- Joins the shoulder and elbow servos of a small robot's arm into one rigid link. Six a year.
- Datum: the shoulder axis (z, 0 midway in the joint), with x down the arm. The elbow axis is parallel, at x = 76.
- The servos lie end to end, with 15 mm between their cases. Their sides are at y = ±10.5.
- Front: ear faces at z = 14, M2.5 threads at x = 34 and 42, y = ±5. The cases themselves rise to z = 18.
- Back: case faces at z = -19, M2 threads at x = 22 and 54, y = ±5.
- Both servos' leads enter the gap between the cases from the side, at z = -5.5, through a rubber grommet made for a 12 mm hole.
- The neighbouring links swing over front and back, with inner faces at z = ±23.
- Stall torque at either end: 2 N m. The shoulder can also bend the arm fore and aft with 3.6 N m, or twist it as hard when the arm is lifted sideways with the elbow bent.

Both servos offer threads at front and back, so a channel that wraps one side ties them together: a web, a flange behind and a tab in front, bent from 2 mm 5052. Gripping each case on two faces keeps it from rocking under 2 N m. The 3.6 N m fore and aft bends the web on edge, 37 mm deep, at under 10 MPa. As a twist it weighs more: the open channel, 67 mm of 2 mm strip beside the grommet's hole, sees about 40 MPa of shear, where 5052-H32 yields at about 110.

The back flange is 44 wide, enough for threads 32 apart. In front the ears' threads are only 8 apart and the cases rise past the ears, so the frame tapers to a 14 mm tab, 0.5 mm clear of each case. The tab stands 0.3 mm off the ears; the servos slide in past any stray in the bends, and the screws pull it down.

Height is tight behind: 2 mm of sheet and a 1.6 mm screw head end 0.4 mm short of the swinging link. The web has the 12 mm hole for the grommet, right over the gap, and a 7 mm lightening hole on each side of it.

The part in build123d (millimetres):

```python
"""Upper arm frame. Joins two servos end to end: a tab over their ears, a flange behind their backs."""

from build123d import *

SHEET = 2
BEND_R = 2
CORNER_R = 2
CLEAR = {2: 2.2, 2.5: 2.9, 3: 3.4}  # clearance drills, ISO 273
BEND_PLAY = 0.3  # what bending strays by: a bracket that slides over or between other parts is so much slacker, and its screws draw it up
CASE_NEAR = -10.5
CASE_FAR = 30.5
CASE_BACK = -19
CASE_MID = (CASE_NEAR + CASE_FAR) / 2
EAR_TOP = 14
EAR_PITCH = 48
ROW = 5
TAB_FACE = EAR_TOP + BEND_PLAY + SHEET  # of a bracket that the servo slides into
EAR_X = (CASE_MID - EAR_PITCH / 2, CASE_MID + EAR_PITCH / 2)
BOOT_Z = -5.5
BACK_X = 22  # screws in the back of the case
CRADLE_BASE = 15
UPPER_ARM = 76
FRAME_BACK, FRAME_TAB, FRAME_EDGE, FRAME_TAPER = 44, 14, -9, (-3, 9)
FRAME_PORT, FRAME_HOLE, FRAME_HOLE_AT = 12, 7, (14, -8)  # for the leads, and lightening
FRAME_EARS = [(x, y) for x in (EAR_X[1], UPPER_ARM - EAR_X[1]) for y in (-ROW, ROW)]
FRAME_BACKS = [(x, y) for x in (BACK_X, UPPER_ARM - BACK_X) for y in (-ROW, ROW)]
X, Y, Z = Vector(1, 0, 0), Vector(0, 1, 0), Vector(0, 0, 1)
HANGING = (Align.CENTER, Align.CENTER, Align.MAX)
CUT, KEEP = Mode.SUBTRACT, Mode.INTERSECT


def on(points, out):
    """Places on a face that looks toward out."""
    return [Plane(point, z_dir=out).location for point in points]


def level(spots, z):
    return [(x, y, z) for x, y in spots]


def holes(points, out, d, depth=SHEET):
    with Locations(*on(points, out)):
        Cylinder(d / 2, depth, align=HANGING, mode=CUT)


def contour(plane, corners):
    """A polygon; a corner (u, v, r) is rounded."""
    with BuildSketch(plane) as outline:
        with BuildLine():
            Polyline(*[c[:2] for c in corners], close=True)
        make_face()
        for u, v, r in (c for c in corners if len(c) == 3):
            fillet(outline.vertices().sort_by_distance((u, v, 0))[0], r)
    return outline.sketch


def folded(plane, *corners):
    """The section of a bent sheet whose outer face turns left at each corner."""
    runs = [(Vector(b) - Vector(a)).normalized() for a, b in zip(corners, corners[1:])]
    lefts = [Vector(), *(Z.cross(run) * SHEET for run in runs), Vector()]
    inner = [Vector(c) + a + b for c, a, b in zip(corners, lefts, lefts[1:])]
    outside = [corners[0], *((*c, BEND_R + SHEET) for c in corners[1:-1]), corners[-1]]
    inside = [(c.X, c.Y, BEND_R) if 0 < k < len(inner) - 1 else (c.X, c.Y) for k, c in enumerate(inner)]
    return contour(plane, outside + inside[::-1])


mid, rear, ahead = UPPER_ARM / 2, CASE_BACK - SHEET, TAB_FACE
with BuildPart() as part:
    extrude(folded(Plane.YZ, (FRAME_EDGE, rear), (CRADLE_BASE, rear), (CRADLE_BASE, ahead), (FRAME_EDGE, ahead)), UPPER_ARM, dir=X)
    side = [(FRAME_BACK / 2, rear), (FRAME_BACK / 2, FRAME_TAPER[0]), (FRAME_TAB / 2, FRAME_TAPER[1]), (FRAME_TAB / 2, ahead)]
    extrude(contour(Plane.XZ, [(mid + u, z) for u, z in side] + [(mid - u, z) for u, z in reversed(side)]), CRADLE_BASE, both=True, mode=KEEP)
    fillet(part.edges().filter_by(Axis.Z).group_by(Axis.Y)[0], CORNER_R)
    holes(level(FRAME_EARS, ahead), Z, CLEAR[2.5])
    holes(level(FRAME_BACKS, rear), -Z, CLEAR[2])
    holes([(mid, CRADLE_BASE, BOOT_Z)], Y, FRAME_PORT)
    holes([(mid + side * FRAME_HOLE_AT[0], CRADLE_BASE, FRAME_HOLE_AT[1]) for side in (-1, 1)], Y, FRAME_HOLE)

result = part.part
```
